- Need: one plate that is both airframe and circuit board of a 15 g quadcopter, clamped between two shells.
- Datum: plate centre, nose toward -y, mm.
- Four motors, Ø6.0 cans, pass through at x, y = ±16.5. They are pushed in by hand press, must stay put, and must be replaceable.
- Each motor's foot stands in a cage of the lower shell, where three crush ribs grip it. A cap of the guard lies over its top.
- Each motor lifts up to 0.07 N.
- Four Ø2.7 bosses of the upper shell reach 0.8 mm into the plate from above at x, y = ±10.5 and locate it. They end short of its underside, so that the screws clamp it.
- Outside each motor, on the diagonal, a spring clip stands from R5.0 about the motor axis.
- At the tail: a switch below, 6.7 x 2.6, centred at y 8.6; a charging socket on top, its mouth at y 10.5.
- Propellers blow down past the plate, so it should block little air.
- 100,000 a year.

The plate must hold motors and carry circuits, so it is FR4 laminate, 1 mm thick, made on the circuit-board line.

An X leaves the air between the arms free. The flanks are R15.5 arcs, which bring the waist to 20.6 mm; its edge at y 10.3 supports the whole switch. The arms end in R4.8 pods, 0.2 mm inside the clips, and run into the pods with 0.8 mm fillets.

The motor holes are 5.98 mm, held between 5.97 and 6.02, for a light push fit that can be undone. At 6.02 a can is 0.02 mm loose, so the plate alone does not hold every motor: the ribs of the lower shell's cage and the guard's cap then keep it put. About 1.8 mm of laminate is left round each hole. The boss holes are 3.0 mm, 0.3 over the bosses.

Flight hardly loads it. The weakest section is at a boss hole: 6.2 - 3.0 = 3.2 mm wide, 8.5 mm from the motor. Stress is 0.07 x 8.5 / (3.2 x 1²/6) = 1.1 MPa.

The part in CadQuery (millimetres):

```python
"""Frame board."""

import math
import cadquery as cq

ROTOR = 16.5  # each rotor axis from the middle, in x and in y
BOARD_T = 1
WAIST = 10.3
FLANK_R = 15.5
POD_R = 4.8
POD_BLEND = 0.8
SCREW_AT = 10.5  # x = y
BOSS_HOLE_D = 3
RING_HOLE_D = 5.98


def board_outline():
    # where a flank arc meets the inner side of a pod
    dx, dy = WAIST + FLANK_R - ROTOR, -ROTOR
    d = math.hypot(dx, dy)
    along = (POD_R**2 - FLANK_R**2 + d**2) / (2 * d)
    across = math.sqrt(POD_R**2 - along**2)
    x = ROTOR + (along * dx + across * dy) / d
    y = ROTOR + (along * dy - across * dx) / d
    tip = ROTOR + POD_R / math.sqrt(2)

    outline = cq.Workplane("XY").moveTo(x, -y)
    for c, s in [(1, 0), (0, 1), (-1, 0), (0, -1)]:
        waist, joint, pod_tip, next_joint = [
            (c * px - s * py, s * px + c * py)
            for px, py in [(WAIST, 0), (x, y), (tip, tip), (y, x)]
        ]
        outline = outline.threePointArc(waist, joint).threePointArc(pod_tip, next_joint)
    return outline.close()


def make_frame_board():
    """Origin: the middle of the underside."""
    return (
        board_outline()
        .extrude(BOARD_T)
        .edges("|Z")
        .fillet(POD_BLEND)
        .faces(">Z")
        .workplane(origin=(0, 0, BOARD_T))
        .rarray(2 * ROTOR, 2 * ROTOR, 2, 2)
        .hole(RING_HOLE_D)
        .faces(">Z")
        .workplane(origin=(0, 0, BOARD_T))
        .rarray(2 * SCREW_AT, 2 * SCREW_AT, 2, 2)
        .hole(BOSS_HOLE_D)
    )


result = make_frame_board()
```
